- Carries the left edge of a chair's cloth back. 20,000 a year.
- Datum: the rail's lower end, on the line of its cross bolts. This line starts 12° rearward from plumb and must end 191 mm behind and 656 mm above, curving rearward at the head.
- A joining plate lies on the outboard side: M6 screws 20 and 90 mm along the line, and an M8 bolt at 65 mm that clamps the rail to the chair's rear post with 7.5 kN.
- The cloth lies on the front face. Its edge has a 7 mm bead on a 3 mm neck, slid in from one end, and pulls inboard.
- Two bars push the rail outward, 110 and 665 mm along. Each has an 8 mm peg, 6 mm long, entering from inboard and behind at 22° to the crosswise line.
- A snap-in end cap needs a 4.5 mm hole behind, 11 mm from the top.
- Load: 205 N rearward, 0.27 m above the M8 bolt.
- Outdoors.

Holding a bead along a curve calls for a slotted extrusion. I choose 6063, 22 mm wide and 30 deep, bent soft and then aged. The bead runs in an 8 mm channel behind a 4 mm slot, so the neck passes and the 7 mm bead cannot.

The bolts must not cross that channel, so a closed chamber lies behind it. Its sides and belly are 2.5 mm thick to bear the clamp load; the other walls are 1.7 mm. A web between channel and chamber props the sides.

At the M8 bolt, 205 N × 0.27 m = 55 Nm. The section there has a modulus of about 1,330 mm³, so the stress is 41 MPa.

The bends have radii of 600, 300 and, at the head, 120 mm: four times the rail's depth at the tightest. The belly's corners are rounded by 8 mm, and the 8.5 mm peg holes enter the inboard corner square to its surface.

The model, in FreeCAD:

```python
"""Left back rail, as seen from the front of the chair.

The datum, the rail's lower end, lies at x = 0, y = 300.7, z = 459.0; x points inboard, y rearward and z up.
"""

from math import cos, radians, sin, sqrt, tan

import FreeCAD as App
import Part
from FreeCAD import Vector


def ahead(point, length, angle):
    """The (y, z) that lies so far from a point, at an angle above the rearward horizontal."""
    return point[0] + length * cos(radians(angle)), point[1] + length * sin(radians(angle))


TUBE_W = 40
BOLT_HOLE = 9
SCREW_HOLE = 6.6
ARCH_Z = 238
LINK_L, SPLAY = 185, 21
LOOP_Z = ARCH_Z + LINK_L * sin(radians(SPLAY - 90))
LOOP = [(-132, 605), (-232, 375, 800), (-280, LOOP_Z, 75), (482, LOOP_Z, 75), (311, 522, 100), (326, 625)]
RAIL_W, RAIL_H, RAIL_TOP, RAIL_R = 22, 30, 16.5, 2
BELLY_R = 8  # leaves the sides flat round the bolt holes
RAIL_WALL, CHANNEL_D, SLOT_W = 1.7, 8, 4  # a web under the channel props the sides against the bolts
CHAMBER_WALL = 2.5  # sides and belly of the closed chamber, which the bolts clamp
CHANNEL_V = RAIL_WALL + CHANNEL_D / 2 - RAIL_TOP
CHAMBER_V = CHANNEL_V + CHANNEL_D / 2 + RAIL_WALL
HIP, BACK_ANGLE = (272, 324), 78
JOINT_AT, JOINT_GAP = 135, 3
RAIL_BEND = 4 * RAIL_H  # the tightest that the section bears, at the head
BACK = [ahead(HIP, JOINT_AT + JOINT_GAP, BACK_ANGLE), (*ahead(HIP, 292, BACK_ANGLE), 600), (397, 786, 300), (402, 1046, RAIL_BEND), (492, 1115)]
SPLICE_AT = (20, 90)  # the joining plate's screws, from the rail's lower end
CATCH_AT = 11
CATCH_HOLE = 4.5
SPREADER_SLOPE = 22
BACK_SPREADERS = (110, 665)
PEG_HOLE = 8.5
BELLY_CENTRE = (RAIL_W / 2 - BELLY_R, RAIL_H - RAIL_TOP - BELLY_R)


def bend(before, corner, after):
    """The start, middle, end and centre of the arc that rounds a corner (x, y, radius)."""
    point, radius = Vector(*corner[:2]), corner[2]
    u = (Vector(*before[:2]) - point).normalize()
    v = (Vector(*after[:2]) - point).normalize()
    half = u.getAngle(v) / 2
    reach = radius / tan(half)
    inward = (u + v).normalize()
    centre = point + inward * (radius / sin(half))
    return point + u * reach, centre - inward * radius, point + v * reach, centre


def rounded(corners):
    """The edges of a line from the first point to the last, rounded at the corners between."""
    edges = []
    at = Vector(*corners[0][:2])
    for before, corner, after in zip(corners, corners[1:], corners[2:]):
        start, middle, end, _ = bend(before, corner, after)
        edges.append(Part.LineSegment(at, start).toShape())
        edges.append(Part.Arc(start, middle, end).toShape())
        at = end
    edges.append(Part.LineSegment(at, Vector(*corners[-1][:2])).toShape())
    return edges


def closed_outline(corners):
    """A closed wire, rounded at every corner."""
    start = bend(corners[-2], corners[-1], corners[0])[2]
    edges = rounded([(start.x, start.y), *corners, corners[0]])
    return Part.Wire(edges[:-1])  # the first edge already closes the outline


def path(corners):
    """A rounded line through these (y, z, radius)."""
    line = Part.Wire(rounded(corners))
    line.Placement = App.Placement(
        Vector(0, 0, 0), App.Rotation(Vector(0, 1, 0), Vector(0, 0, 1), Vector(1, 0, 0), "ZXY")
    )
    return line


def station(line, distance):
    """The cross-section's placement so far along a path: x across the chair, z along the path."""
    for edge in line.OrderedEdges:
        if distance <= edge.Length:
            break
        distance -= edge.Length
    at = edge.getParameterByLength(distance)
    across, along = Vector(1, 0, 0), edge.tangentAt(at)
    return App.Placement(edge.valueAt(at), App.Rotation(across, along.cross(across), along, "ZXY"))


def post_crossing():
    """Where the straight foot of the back rail crosses the upper bend of the rear post."""
    centre = bend(*LOOP[-3:])[3]
    y, z = centre.x - HIP[0], centre.y - HIP[1]
    c, s = cos(radians(BACK_ANGLE)), sin(radians(BACK_ANGLE))
    along, off = y * c + z * s, y * s - z * c
    return ahead(HIP, along - sqrt(LOOP[-2][2] ** 2 - off**2), BACK_ANGLE)


def cross_hole(point, diameter):
    """A hole across the chair at this (y, z)."""
    return Part.makeCylinder(diameter / 2, 2 * TUBE_W, Vector(-TUBE_W, *point), Vector(1, 0, 0))


def belly_hole(section, point, out, diameter):
    """A hole into the belly from a point of the cross-section, against the outward direction."""
    origin = section.multVec(Vector(*point))
    normal = section.Rotation.multVec(Vector(*out))
    mouth = 1  # clears the belly where the rail bends towards the hole
    return Part.makeCylinder(diameter / 2, BELLY_R + mouth, origin + normal * mouth, normal * -1)


def rail_corners(inset=0, top=-RAIL_TOP, corner=RAIL_R):
    """A flat top over a rounded belly; y points away from the sitter."""
    x, bottom, belly = RAIL_W / 2 - inset, RAIL_H - RAIL_TOP - inset, BELLY_R - inset
    return [(x, top, corner), (x, bottom, belly), (-x, bottom, belly), (-x, top, corner)]


def pockets():
    """The closed pockets on either side of the channel."""
    width = RAIL_W / 2 - 2 * RAIL_WALL - CHANNEL_D / 2
    x = RAIL_W / 2 - RAIL_WALL - width / 2
    top, bottom = CHANNEL_V - CHANNEL_D / 2, CHANNEL_V + CHANNEL_D / 2
    return [
        closed_outline([
            (middle + width / 2, top, 1),
            (middle + width / 2, bottom, 1),
            (middle - width / 2, bottom, 1),
            (middle - width / 2, top, 1),
        ])
        for middle in (-x, x)
    ]


def channelled_outline():
    """The rail's outline with the channel and its slot open to the top."""
    slot, channel, lip = SLOT_W / 2, CHANNEL_D / 2, 0.5

    # The rounded lip where the slot meets the channel
    channel_centre = Vector(0, CHANNEL_V, 0)
    offset = Vector(slot + lip, -sqrt((channel + lip) ** 2 - (slot + lip) ** 2), 0)
    lip_centre = channel_centre + offset
    wall_end = Vector(slot, lip_centre.y, 0)
    touch = channel_centre + offset * (channel / (channel + lip))
    middle = lip_centre + ((wall_end + touch) * 0.5 - lip_centre).normalize() * lip
    right = [wall_end, middle, touch]
    left = [Vector(-p.x, p.y, 0) for p in right]

    edges = rounded([
        (slot, wall_end.y),
        (slot, -RAIL_TOP, lip),
        *rail_corners(),
        (-slot, -RAIL_TOP, lip),
        (-slot, wall_end.y),
    ])
    edges.append(Part.Arc(*left).toShape())
    edges.append(Part.Arc(left[2], Vector(0, CHANNEL_V + channel, 0), right[2]).toShape())
    edges.append(Part.Arc(right[2], right[1], right[0]).toShape())
    return Part.Wire(edges)


def swept(section, line):
    section.Placement = station(line, 0)
    return line.makePipeShell([section], True, False)


side = -1

line = path(BACK)
back_screws = [station(line, at).Base for at in SPLICE_AT]

rail = swept(channelled_outline(), line)
rail = rail.cut(swept(closed_outline(rail_corners(CHAMBER_WALL, CHAMBER_V, 1)), line))
for pocket in pockets():
    rail = rail.cut(swept(pocket, line))
rail = rail.cut(cross_hole(post_crossing(), BOLT_HOLE))
for screw in back_screws:
    rail = rail.cut(cross_hole((screw.y, screw.z), SCREW_HOLE))

# Where the spreaders' pegs enter the left (-1) or right (1) rail
(x, y), (dx, dy) = ahead(BELLY_CENTRE, BELLY_R, SPREADER_SLOPE), ahead((0, 0), 1, SPREADER_SLOPE)
for distance in BACK_SPREADERS:
    rail = rail.cut(belly_hole(station(line, distance), (-side * x, y, 0), (-side * dx, dy, 0), PEG_HOLE))

catch = station(line, line.Length - CATCH_AT)
rail = rail.cut(belly_hole(catch, (0, RAIL_H - RAIL_TOP, 0), (0, 1, 0), CATCH_HOLE))

result = rail.removeSplitter()
Part.show(result)
```
